- Screw spindle that shuts a press's release valve by hand and lets the oil back when it is opened. Datum: the valve block's front face; depths go inward.
- An 8 mm ball closes a 6 mm seat against 600 bar. Shut, its near side is 43.4 mm deep. It must be able to lift 2 mm.
- Bore in the block: 14 mm diameter to 16 mm deep, with a conical lead-in for the O-ring, 15 mm wide at the face and 2 mm deep; M12x1.5 to 29 mm, then 10 mm. A 9 mm return passage crosses it 34 mm deep.
- Return oil must not leak out along the spindle; a 10.3 x 2 mm O-ring is provided.
- A stop plate with a 10.6 mm slot lies on the front face and must keep the spindle from coming out.
- Knob: 10 mm bore, 25 mm deep, starting 10 mm in front of the face, with a 3 mm cross pin 8 mm into it.
- 500 a year.

Oil at 600 bar on a 6 mm seat pushes with 1.7 kN. The M12x1.5 thread climbs only 2.5 degrees, so friction keeps the valve shut.

The tip is 6 mm in diameter in the 10 mm bore, which leaves the oil a way round it to the return passage. Behind the thread comes a 13.9 mm land, 8 mm long. Its groove is 10.6 mm in diameter and 2.8 mm wide and squeezes the O-ring to 1.7 mm.

When shut, the land ends 2 mm inside the front face. Opened by 1 1/3 turns, it meets the stop plate, so the ball gets its full 2 mm and the spindle can't leave. From there a 10 mm shank runs through the slot and 24 mm into the knob, with a 3 mm cross hole for the pin.

C45, turned in one piece, drilled and zinc plated, is strong enough.

The part in CadQuery (millimetres):

```python
"""Release stem. Its z starts at the tip, on the ball, and runs outward to the knob.

FRONT, RELEASE_SEAT and KNOB_Y are places in the block, counted inward, with the front face at -60.
"""

from math import sqrt
import cadquery as cq

PLAY = 0.1
FRONT = -60
RELEASE_SEAT = -10
STEM_SEAL_Z = 5.5
KNOB_Y = -70
KNOB_PIN = 8
STEM_LIFT = 2


def sink(ball, seat):
    """How far a ball's centre stands off the rim of a round seat."""
    return sqrt(ball**2 - seat**2) / 2


RELEASE_BALL = RELEASE_SEAT - sink(8, 6)
STEM_Y = RELEASE_BALL - 4

land, end = STEM_Y - FRONT - STEM_LIFT, STEM_Y - KNOB_Y + 24  # the land meets the stop plate when the valve is open
seal = land - STEM_SEAL_Z

# half section, given as (diameter, z)
section = [
    (0, 0), (6, 0), (6, land - 23), (10, land - 23), (12, land - 22),
    (12, land - 11), (9.6, land - 11), (9.6, land - 8),  # thread relief
    (14 - PLAY, land - 8),
    (14 - PLAY, seal), (10.6, seal), (10.6, seal + 2.8), (14 - PLAY, seal + 2.8),  # seal groove
    (14 - PLAY, land), (10, land), (10, end - 1), (8, end), (0, end),
]
stem = (
    cq.Workplane("XZ")
    .polyline([(d / 2, z) for d, z in section])
    .close()
    .revolve(360, (0, 0), (0, 1))
)

# cross hole for the knob's pin
pin_hole = (
    cq.Workplane("YZ", origin=(0, 0, STEM_Y - KNOB_Y + KNOB_PIN))
    .circle(3 / 2)
    .extrude(10, both=True)
)

result = stem.cut(pin_hole)
```
